The drive wheels of our restaurant robot pick up water and crumbs, and the electrics sit ahead of them and further in. Design a guard for one wheel; we build 200 a year, two per robot.

Give positions from the wheel's axis and heights from the floor. The wheel is 125 mm in diameter and 30 mm wide, its axis is 62.5 mm up, and it can rise 11 mm. A deck ear with its top at 173 mm lies over the wheel's front part, from 22 to 66 mm ahead of the axis. It has M4 threads 32 and 52 mm ahead, in the wheel's middle plane. On the inner side, another plate ends 23 mm from that plane.

For service the motor slides out sideways under the guard. It lies more than 40 mm ahead of the axis, and its top is at 94 mm. Its carriage, with springs on it, slides out too and reaches 69 mm ahead. There is no load beyond splashes.

With nothing but splashes to resist, thin sheet is enough. 1.5 mm 5052 aluminium does not rust, folds without cracking and needs no paint. It is laser-cut and bent once.

The top lies on the deck ear, held by two M4 screws, and runs from 72 mm ahead of the axis to 48 mm behind it. It stays 37 mm above the tyre even when the wheel is fully up.

A flap hangs down in front, between the wheel and the electrics, 1.5 mm clear of the carriage's path. It ends 100 mm above the floor, so the motor passes 6 mm beneath it and the guard can stay on during a motor change.

The width is 36 mm, which covers the tread with 3 mm to spare on each side and stays 5 mm clear of the plate on the inner side.

CAD program (CadQuery, mm):

```python
"""Wheel guard. A hood over the wheel; its flap ends above the motor, which passes under it when the drive is taken out.

The wheel's axis is at y = 124 and its middle plane at x = 0; ahead is -y, and z is the height from the floor.
"""

import cadquery as cq

HEAVY_T = 5
DECK_Z = 168
DECK_TOP = DECK_Z + HEAVY_T
GUARD_T, GUARD_W, GUARD_YS, GUARD_Z0, GUARD_SCREW_YS = 1.5, 36, (52, 172), 100, (72, 92)
CLEAR = {3: 3.4, 3.5: 4, 4: 4.5, 5: 5.5, 6: 6.6}  # clearance holes

front, back = GUARD_YS
top = DECK_TOP + GUARD_T

# a sheet folded square; the inside radius is one thickness
guard = (
    cq.Workplane("YZ")
    .polyline([
        (front, GUARD_Z0),
        (front, top),
        (back, top),
        (back, DECK_TOP),
        (front + GUARD_T, DECK_TOP),
        (front + GUARD_T, GUARD_Z0),
    ])
    .close()
    .extrude(GUARD_W / 2, both=True)
    .edges(cq.selectors.NearestToPointSelector((0, front, top)))
    .fillet(2 * GUARD_T)
    .edges(cq.selectors.NearestToPointSelector((0, front + GUARD_T, DECK_TOP)))
    .fillet(GUARD_T)
)

guard = (
    guard.faces(">Z")
    .workplane(origin=(0, 0, top))
    .pushPoints([(0, y) for y in GUARD_SCREW_YS])
    .hole(CLEAR[4])
)

result = guard
```
